Design the pull-out rail that carries one side of a 110 kg circuit breaker out of its cell, up to 650 N a rail at 365 mm of travel, usable left and right, 2,000 a year, indoors. With the rail stowed, and measured in mm from the cradle's front edge and from the underside of its floor, it runs on two fixed 19 mm rollers at (23, 43.5) and (127, 43.5), and from depth 380 to 504 the floor's flange bears it at height 21.9; the breaker's rollers, 26 mm across in a groove 3.2 mm wide and 2.5 mm deep, stand on it at height 72, the front one at depth 140. A 12 mm racking pin works up and down between heights 133 and 145 at depth 92 and pushes the rail fore and aft, a 16 mm wide catch drops 7 mm to height 153 at depth 20 and must be lifted as the rail comes home, and a handle pivots on a pressed 8 mm pin at (24, 141), with a second 8 mm pin swinging from ahead of it to above it at 16 mm radius. There are 14 mm between breaker and wall, and 510 mm of depth.

Fully out, and with the whole load at the breaker's front roller, it hangs 248 mm ahead of the front fixed roller: 650 N x 248 mm = 160 N m. The roller slot, 19.2 mm wide and almost as long as the rail, leaves legs of 18.9 mm above and 11.9 mm below. If the upper leg had to take it all, with a section modulus of about 260 mm³, that would be some 620 MPa. The lower leg will help, but I don't count on it, so mild steel is out and I cut the rail from 6 mm 42CrMo4, quenched and tempered to a yield point of at least 900 MPa. Annealed, it would yield well below 620 MPa.

One blank does all the jobs. The rear is a 50 mm high bar. The front rises to 160 mm as a plate with an open 12.2 mm fork for the racking pin, a notch for the catch, the handle's pivot hole and a curved slot for its pin. The plate's rear corner slopes, and lifts the catch on the way in. After laser cutting, the top 3 mm are milled from both faces to a 2.6 mm head that enters the rollers' grooves. The handle's pivot hole is drilled and reamed to 7.97 mm on the mill too, since a laser can't hold a press fit. The head is central, so the rail has no hand.

The part in OpenSCAD (millimetres):

```openscad
// Extension rail.

$fn = 96;

RAIL = 6;
RAIL_LOW = 22;
RAIL_TOP = 72;
RAIL_END = 508;
RAIL_TRAVEL = 365;
GUIDE_Y = [23, 127];
GUIDE_H = 43.5;
GUIDE_ROLLER = 19;
// the rollers' track: its width, its height and where it begins
RAIL_HEAD = 2.6;
RAIL_REBATE = 3;
RAIL_RUN = 122;
GRIP_TOP = 160;
CATCH_Y = 20;
CATCH_BITE = 7;
CATCH_TONGUE = 16;
PULL_PIVOT = [24, 141];
PULL_PIN = [-16, 0];
PULL_SWING = 90;
CONNECTED = 58;
DISCONNECTED = -2;
PIN = 8;
PRESS = 0.03;
LEVER_SHAFT = [64, 100];

FORK_Y = (CONNECTED + DISCONNECTED) / 2 + LEVER_SHAFT[0];

eps = 0.01;

function polar(radius, angle, centre = [0, 0]) =
    centre + radius * [cos(angle), sin(angle)];

function heading(start, end) = atan2(end[1] - start[1], end[0] - start[0]);

function unit(v) = v / norm(v);

// The points of a corner's arc, between the corners before and after it.
function corner_arc(before, corner, after) =
    let (
        c = [corner[0], corner[1]],
        r = corner[2],
        u = unit([before[0], before[1]] - c),
        v = unit([after[0], after[1]] - c),
        half = acos(u * v) / 2,
        centre = c + unit(u + v) * r / sin(half),
        first = heading(centre, c + u * r / tan(half)),
        turn = sign(cross(v, u)) * (180 - 2 * half),
        steps = ceil($fn * abs(turn) / 360)
    )
    [for (k = [0 : steps]) polar(r, first + turn * k / steps, centre)];

// A polygon; each corner's third number is its radius.
module outline(corners) {
    n = len(corners);
    polygon([
        for (i = [0 : n - 1])
            each corner_arc(corners[(i + n - 1) % n], corners[i], corners[(i + 1) % n])
    ]);
}

module slot(start, end, wide) {
    hull()
        for (p = [start, end])
            translate(p) circle(d = wide);
}

// The track of a pin that swings about the origin.
module arc_slot(start, swing, wide) {
    radius = norm(start);
    first = heading([0, 0], start);
    steps = ceil($fn * abs(swing) / 360);
    polygon([
        for (k = [0 : steps]) polar(radius + wide / 2, first + swing * k / steps),
        for (k = [steps : -1 : 0]) polar(radius - wide / 2, first + swing * k / steps)
    ]);
    for (angle = [first, first + swing])
        translate(polar(radius, angle)) circle(d = wide);
}

// Extrudes a profile in y and z along x.
module pad(start, end) {
    translate([start, 0, 0])
        rotate([90, 0, 90])
            linear_extrude(end - start) children();
}

// Its slot runs on two rollers. Its front plate has the handle's pivot, the
// catch's notch and the fork for the racking pin; a ramp lifts the
// catch on the way in.
module rail_blank() {
    back = FORK_Y + 22;
    pad(0, RAIL)
        difference() {
            outline([
                [2, RAIL_LOW, 3],
                [RAIL_END, RAIL_LOW, 3],
                [RAIL_END, RAIL_TOP, 3],
                [back, RAIL_TOP, 5],
                [back, GRIP_TOP - 10, 2],
                [back - 14, GRIP_TOP, 2],
                [2, GRIP_TOP, 3]
            ]);
            slot([GUIDE_Y[0], GUIDE_H], [GUIDE_Y[1] + RAIL_TRAVEL, GUIDE_H], GUIDE_ROLLER + 0.2);
            slot([FORK_Y, 130], [FORK_Y, GRIP_TOP], 12.2);
            translate([CATCH_Y, GRIP_TOP])
                square([CATCH_TONGUE + 0.4, 2 * CATCH_BITE], center = true);
            translate(PULL_PIVOT) {
                arc_slot(PULL_PIN, -PULL_SWING, PIN + 0.3);
                circle(d = PIN - PRESS);
            }
        }
}

module rebate() {
    outline([
        [RAIL_RUN - 6, RAIL_TOP - RAIL_REBATE, 6],
        [RAIL_END + 6, RAIL_TOP - RAIL_REBATE, 6],
        [RAIL_END + 6, RAIL_TOP + 12, 6],
        [RAIL_RUN - 6, RAIL_TOP + 12, 6]
    ]);
}

difference() {
    rail_blank();
    pad(-eps, (RAIL - RAIL_HEAD) / 2) rebate();
    pad((RAIL + RAIL_HEAD) / 2, RAIL + eps) rebate();
}
```
